An AC solenoid's pull would drop to zero twice a cycle and its plunger would chatter, unless current induced in a closed loop round part of each pole face delayed the flux there. The loop surrounds a tooth 4.6 mm high and 11 mm wide; measured from the tooth's centre and down from its face, slots 1.5 mm wide run above and below it, 1.7 mm deep, and the tooth's flanks are undercut by 0.3 mm at their floor. Beyond the tooth's ends there is room to 4.3 mm above and below centre, at depths down to 1.7 mm; the plunger strikes the face up to 1,200 times an hour and must never touch the loop, and 200,000 loops are needed a year.

The loop must conduct well and have no joint, so it is pierced and blanked whole from soft copper strip. A bent and soldered wire would put a joint in the current's path.

As blanked, the opening is 11.6 × 4.8 mm, which drops over the tooth with 0.1 mm to spare above and below, and the bars are 1.3 mm wide, narrower than the slots. The strip chosen, 1.4 mm thick, is too thin: each long bar brings only 1.3 × 1.4 = 1.82 mm² of copper to the 2.0 mm² that its slot takes at the finished thickness, and would barely reach under the flanks. The strip must be changed to 1.6 mm, which brings 1.3 × 1.6 = 2.08 mm². A punch then swages it down to 1.2 mm, and the long bars spread to fill their slots and run under the undercut flanks. That locks the ring against the shaking without glue.

At 1.2 mm thick in a slot 1.7 mm deep, it lies 0.5 mm below the struck face. The end bars pass outside the iron, and the outer size of 14.2 × 7.4 mm stays within the room there. Swaging can widen the copper there by 1.3 × 1.6 / 1.2 − 1.3 = 0.43 mm; even if all of that goes outward, it reaches 4.13 mm from centre, inside the 4.3 mm. The ring is tumbled and painted before it goes in.

The part in CadQuery (millimetres):

```python
"""Shading ring, as swaged. The origin is on the tooth's centre, 0.5 mm below its face; Z runs down into the slots."""

import cadquery as cq

SHEET = 0.5  # the laminations: electrical steel strip, bought with insulating varnish on both faces
SHEET_R = 0.25
YOKE_SHEETS = 22
POLE_PROUD = 0.5
STACK = YOKE_SHEETS * SHEET
TOOTH_H = 4.6
SLOT_W, UNDERCUT = 1.5, 0.3  # each flank of the tooth is undercut
RING_T, RING_BAR, RING_SPAN, RING_PLAY = 1.2, 1.3, 11.6, 0.2
RING_SEAT = POLE_PROUD + RING_T


def ring_block(grow, radius, thickness):
    """The ring's opening, grown on every side, as a block with rounded corners."""
    return (
        cq.Workplane("XY")
        .rect(RING_SPAN + 2 * grow, TOOTH_H + RING_PLAY + 2 * grow)
        .extrude(thickness)
        .edges("|Z")
        .fillet(radius)
    )


def plain_ring(thickness):
    return ring_block(RING_BAR, RING_BAR, thickness).cut(ring_block(0, 0.3, thickness))


tooth, wall = TOOTH_H / 2, TOOTH_H / 2 + SLOT_W

# the long bars, spread to fill their slots
bar = (
    cq.Workplane("YZ")
    .polyline([
        (tooth - UNDERCUT * POLE_PROUD / RING_SEAT, 0),
        (wall, 0),
        (wall, RING_T),
        (tooth - UNDERCUT, RING_T),
    ])
    .close()
    .extrude(STACK / 2, both=True)
    .edges("|X")
    .edges(">Z")
    .fillet(SHEET_R)
)

result = plain_ring(RING_T).union(bar).union(bar.mirror("XZ"))
```
